The race guides the oscillating hook of a sewing machine. Datum: the hook's axis, horizontal, and the vertical plane of the needle square to it; "front" is the bobbin side. The hook is 34 mm in diameter and 10 mm wide, lying from 0.55 to 10.55 mm in front of the needle plane. Its driver comes from behind and sweeps a radius of 13.9 mm. The needle and its loop of thread come down from above, in the middle, and need 4 mm either side. The bed's seats are 17.5 mm above the axis, with M3 threads at ±32 mm, 0.7 mm behind the needle plane. A sprung cover closes the front, on two M3 screws. The feed bar moves 6 mm behind the needle plane, and the box's floor is 25 mm below the axis. The hook swings 300 times a minute, oiled by hand. The hook's place must be adjustable at assembly. 20,000 a year.

The hook needs a round track, open at the top, with feet to hang from. Seen along the axis that is nearly one outline, so I sinter it in steel and machine the track afterwards for accuracy.

The track has a radius of 17.03 mm and is 10.1 mm deep for the 10 mm hook. Behind it a lip of 15.8 mm radius holds the hook's rim and still passes the driver. The outer radius is 22 mm, which leaves 5 mm of wall and clears the floor by 3 mm. The back ends 5 mm behind the needle plane, 1 mm short of the feed bar.

A 10 mm gap at the top admits needle and loop. Beside it the wall thins to about 1.2 mm, because the top is cut level with the seats. Feet 6 mm thick carry 3.4 mm holes; their play on the M3 screws allows the hook to be set to the needle. Two ears low on the ring take the cover's screws. The track is not hardened, so it depends on oil.

CAD program (OpenSCAD, mm):

```openscad
// Race. The hook's axis is z, with z = 0 in the needle plane and the front toward -z; y points up.

$fn = 96;
eps = 0.01;

PLAY = 0.03;
SHUTTLE = [0, 29];
HOOK_R = 17;
HOOK_T = 10;
HOOK_GAP = 0.55;
RACE_TOP = 46.5;
RACE_BACK = 5;
RACE_SCREW_X = 32;
PITCH = [[3, 0.5], [4, 0.7], [5, 0.8], [6, 1], [8, 1.25]];

function polar(r, angle) = [r * cos(angle), r * sin(angle)];

// A tapped hole from the origin along +z, with its drill point.
module tap(d, thread) {
    pitch = lookup(d, PITCH);
    drill = d - pitch;
    depth = thread + 2 * pitch;
    rotate_extrude()
        polygon([
            [0, -eps], [d / 2, -eps], [d / 2, thread],
            [drill / 2, thread], [drill / 2, depth], [0, depth + 0.3 * drill],
        ]);
}

RACE_EARS = [for (a = [205, 335]) polar(22.5, a)];
RACE_FLAT = RACE_TOP - SHUTTLE.y;
RACE_FRONT = HOOK_GAP + HOOK_T + 0.05;
TRACK_Z = 0.05 - HOOK_GAP;
RACE_GAP = 5;
LIP_R = 15.8;

// A ring with two ears, open at the top for the needle and its loop.
module race_ring() {
    difference() {
        union() {
            circle(22, $fn = 192);
            for (p = RACE_EARS) translate(p) circle(5);
        }
        circle(LIP_R, $fn = 192);
        translate([-RACE_GAP, 0]) square([2 * RACE_GAP, 30]);
        translate([-30, RACE_FLAT]) square([60, 30 - RACE_FLAT]);
    }
}

module race() {
    difference() {
        translate([0, 0, -RACE_FRONT])
            linear_extrude(RACE_FRONT + RACE_BACK) {
                race_ring();
                for (x0 = [-RACE_SCREW_X - 5, LIP_R])
                    translate([x0, RACE_FLAT - 6])
                        square([RACE_SCREW_X + 5 - LIP_R, 6]);
            }
        translate([0, 0, -RACE_FRONT - eps])
            cylinder(r = HOOK_R + PLAY, h = RACE_FRONT + TRACK_Z + eps, $fn = 192);
        for (p = RACE_EARS)
            translate([p.x, p.y, -RACE_FRONT]) tap(3, 6);
        for (x = [-RACE_SCREW_X, RACE_SCREW_X])
            translate([x, RACE_FLAT - 6 - eps, 0.7])
                rotate([-90, 0, 0])
                    cylinder(d = 3.4, h = 7 + eps);
    }
}

race();
```
